- One lug at each corner hangs a cabinet of up to 20 kg on M8 wall anchors. The upper two carry the weight: 20 x 9.81 / 2 = 98 N each.
- Datum: the M8 bolt that holds the lug on the flat back panel. The cabinet's upper or lower edge lies 30 mm from it, and the wall space ends 50 beyond that edge.
- The cabinet is 200 deep, and the bolts of its upper and lower lugs lie 540 apart.
- A rim flange, 1.2 proud of the panel, begins 16 from the bolt, both toward that edge and at the side.
- Anchor heads are 13 across flats, 15 across corners and 5.3 high.
- The fitter chooses: lugs hidden behind the cabinet, or reaching past its edge so that the anchors can be reached from the front.
- The panel may stand up to 46 off the wall.
- Dry plant rooms. 12,000 a year.

One lug has to work at top and bottom, turned inward or outward. At 12,000 a year a progressive die pays: it pierces, offsets and parts a 30 mm wide strip of 3 mm S235, which is then zinc plated.

The strip steps back by 12.5 mm. That leaves room for an anchor's head between lug and panel, and lifts the lug over the rim flange when it points outward. The keyhole's 16 mm eye passes a head of 15 across corners. It sits in the middle of a 36 mm slot, so the shank can hang at either end, whichever way up the lug is. The eye's centre is 48 from the bolt, which puts it 48 - 8 - 30 = 10 clear of the cabinet's edge when turned outward. The tip, at 76, stays inside the 80 that the wall space allows.

The step alone bends the foot with 98 x 12.5 = 1,225 N mm. The cabinet also leans out from the wall: its weight acts some 110 in front of the panel, 124 from the middle of the lug's raised leg. Turned inward, the upper lugs hang on shanks 34 below their bolts, and the lower lugs bear on the wall up to 76 above theirs, at least 540 - 34 - 76 = 430 further down. Each upper anchor so holds back 196 x 124 / 430 / 2 = 28 N, which adds 28 x 34 = 952 N mm. Beside the 9 mm bolt hole 21 mm of width remains: 2,177 / (21 x 3² / 6) = 69 MPa, against the 235 at which S235 yields. Turned outward, the pull works against the step's moment, and the foot bears less.

The model, in build123d:

```python
"""Wall lug. Turned inward it hangs the cabinet by its keyhole, turned outward it takes a wall screw"""

from build123d import *

LUG_T, LUG_W, LUG_R, LUG_OFFSET, LUG_HOLE = 3, 30, 4, 12.5, 9
KEYHOLE_L, KEYHOLE_EYE = 36, 16
LUG_ENDS, LUG_KNEE, LUG_KEYHOLE = (12, -76), -16, -48  # from its bolt


def discs(d, centres=((0, 0),)):
    with BuildSketch() as sketch:
        with Locations(*centres):
            Circle(d / 2)
    return sketch.sketch


def slots(length, width, centres=((0, 0),), angle=0):
    with BuildSketch() as sketch:
        with Locations(*centres):
            SlotOverall(length, width, rotation=angle)
    return sketch.sketch


def outline(corners):
    """A polygon; a corner (x, y, r) is rounded."""
    points = [c[:2] for c in corners]
    if sum(a[0] * b[1] - a[1] * b[0] for a, b in zip(points, points[1:] + points[:1])) < 0:
        points.reverse()
    with BuildSketch() as sketch:
        Polygon(*points, align=None)
        for x, y, r in (c for c in corners if len(c) == 3):
            fillet(sketch.vertices().sort_by_distance((x, y, 0))[0], r)
    return sketch.sketch


def folded(path, t, r):
    """The section of a strip along its middle line, bent square at each corner with the inside radius r."""
    ways = [(Vector(*b) - Vector(*a)).normalized() for a, b in zip(path, path[1:])]
    sides = {1: [], -1: []}
    for k, (x, y) in enumerate(path):
        before, after = ways[max(k - 1, 0)], ways[min(k, len(ways) - 1)]
        turn = before.cross(after).Z
        mean = before + after if turn else before
        for side, edge in sides.items():
            corner = (x - side * mean.Y * t / 2, y + side * mean.X * t / 2)
            edge.append((*corner, r if turn * side > 0 else r + t) if turn else corner)
    return outline(sides[-1] + sides[1][::-1])


def pad(sketch, start, end, draft=0, plane=Plane.XY, mode=Mode.ADD, r=0):
    """Extrudes a sketch from one height over the plane to another; with draft it narrows on the way, and r rounds its end."""
    prism = extrude(sketch, amount=abs(end - start), dir=(0, 0, 1), taper=draft, mode=Mode.PRIVATE)
    if r:
        prism = Part([solid.fillet(r, solid.edges().group_by(Axis.Z, tol_digits=3)[-1]) for solid in prism.solids()])
    if end < start:
        prism = prism.mirror(Plane.XY)
    add(prism.moved(plane.offset(start).location), mode=mode)


def pocket(sketch, start, end, draft=0, plane=Plane.XY, r=0):
    pad(sketch, start, end, draft, plane, Mode.SUBTRACT, r)


def keyhole(y):
    with BuildSketch() as hole:
        add(slots(KEYHOLE_L, LUG_HOLE, [(0, y)], 90))
        add(discs(KEYHOLE_EYE, [(0, y)]))
    return hole.sketch


near, far = LUG_T / 2, LUG_T / 2 + LUG_OFFSET
with BuildPart() as lug:
    pad(folded([(LUG_ENDS[0], near), (LUG_KNEE, near), (LUG_KNEE, far), (LUG_ENDS[1], far)], LUG_T, LUG_T), -LUG_W / 2, LUG_W / 2, plane=Plane.YZ)
    ends = lug.edges().filter_by(Axis.Z).group_by(Axis.Y)
    fillet(ends[0] + ends[-1], LUG_R)
    pocket(discs(LUG_HOLE), 0, LUG_T)
    pocket(keyhole(LUG_KEYHOLE), LUG_OFFSET, LUG_OFFSET + LUG_T)

result = lug.part
```
